- Job: the consumable that argon ions wear away in a magnetron cathode, to deposit copper(I) oxide film without closed-loop oxygen control.
- Datum: the top of the soft contact foil on the cathode's water-cooled plate, and the seat's axis.
- Seat around the part: 76.4 to 77.2 mm bore.
- Clamp ring on the axis: 70.2 to 74.2 mm bore, underside 6.35 ±0.2 mm above the datum. It presses the part onto the plate.
- Heat: 100 W at 13.56 MHz enters the exposed face and leaves through the foil. Working range 20 to 150 °C.
- Surroundings: vacuum of 1e-6 mbar, then argon plasma, at times with oxygen.
- Foreign elements: 0.2% at most.
- The workshop can remove at most 0.5 mm from any face of a blank.
- Needed: 300 a year.

Without closed-loop oxygen control, the film's composition has to come from the part itself, so I make it of 99.9% Cu2O throughout. Hot pressing in vacuum closes the pores that would hold gas and keeps air from turning the oxide into CuO. The die is lined with alumina, because bare graphite would reduce the skin deeper than the 0.5 mm that can be removed.

The shape is a plain cylinder, diamond-ground all over. Its 76.2 mm diameter leaves 0.2 mm of play in the smallest seat, and its 6.35 mm thickness meets the ring. The back is one unbroken plane, lapped flat, so that heat crosses the foil everywhere and the clamp cannot bend the ceramic.

Both edges have a 0.3 mm chamfer at 45 degrees against chipping. Under the widest ring a centred disc overlaps by 1.0 mm, which leaves 0.7 mm of flat to press on. There are no holes, marks or coating, since pockets trap gas and a coating would end up in the film.

CAD program (CadQuery, mm):

```python
"""Target disc. One solid ceramic body, bare and ground all over; its top is the sputtered face."""

import cadquery as cq

DIAMETER = 76.2
THICKNESS = 6.35  # standard 1/4 inch target, from the cooled plate to the clamp ring
EDGE_BREAK = 0.3  # 45 degrees on both edges, against chipping

result = (
    cq.Workplane("XY")
    .circle(DIAMETER / 2)  # the back, plain and flat to pass heat into the cathode
    .extrude(THICKNESS)
    .edges("%CIRCLE")
    .chamfer(EDGE_BREAK)
)
```
